One nut clamps a saw blade and its flanges on an arbor with a right-hand M24x2 thread; it must press with at least 3 kN and come off with an ordinary spanner at every change of blade. It bears on a tanged lock washer 42 mm across, beyond which the arbor's thread runs on for 21 mm, and a sliding table passes 23 mm above the arbor's axis. Sawdust gets on the thread, the saw is braked at every stop, and 150 nuts are needed a year.

The table decides the width. A hexagon of 36 mm across flats measures 41.6 mm over its corners, so they turn at 20.8 mm radius and pass under the table with 2.2 mm to spare. The next common spanner size, 41 mm, would reach 23.7 mm and strike it.

I make the nut 18 mm high. That is nine turns of thread, which stands up to frequent changes of blade, and the arbor still shows 3 mm beyond it. For 3 kN the spanner needs only about 0.2 x 3000 N x 0.024 m = 14 N m.

Hexagon bar in C45 already has the flats, so the work is sawing, boring, threading and chamfering both ends on a lathe. The chamfers keep the corners off the lock washer. Blackening and a little oil are enough against rust.

CAD program (CadQuery, mm):

```python
"""Saw nut."""

import math

import cadquery as cq

SAW_THREAD = 24
SAW_NUT_H = 18
SAW_NUT_FLATS = 36


def turned(profile):
    """A profile of (diameter, z), revolved about z."""
    return (
        cq.Workplane("XZ")
        .polyline([(d / 2, z) for d, z in profile])
        .close()
        .revolve(360, (0, 0, 0), (0, 1, 0))
    )


def hexagon(flats, height):
    return cq.Workplane("XY").polygon(6, flats / math.cos(math.pi / 6)).extrude(height)


def make_nut(d, height, flats):
    blank = turned([
        (d, 0),
        (0.98 * flats, 0),
        (1.2 * flats, height / 6),
        (1.2 * flats, height * 5 / 6),
        (0.98 * flats, height),
        (d, height),
    ])
    return hexagon(flats, height).intersect(blank)


result = make_nut(SAW_THREAD, SAW_NUT_H, SAW_NUT_FLATS)
```
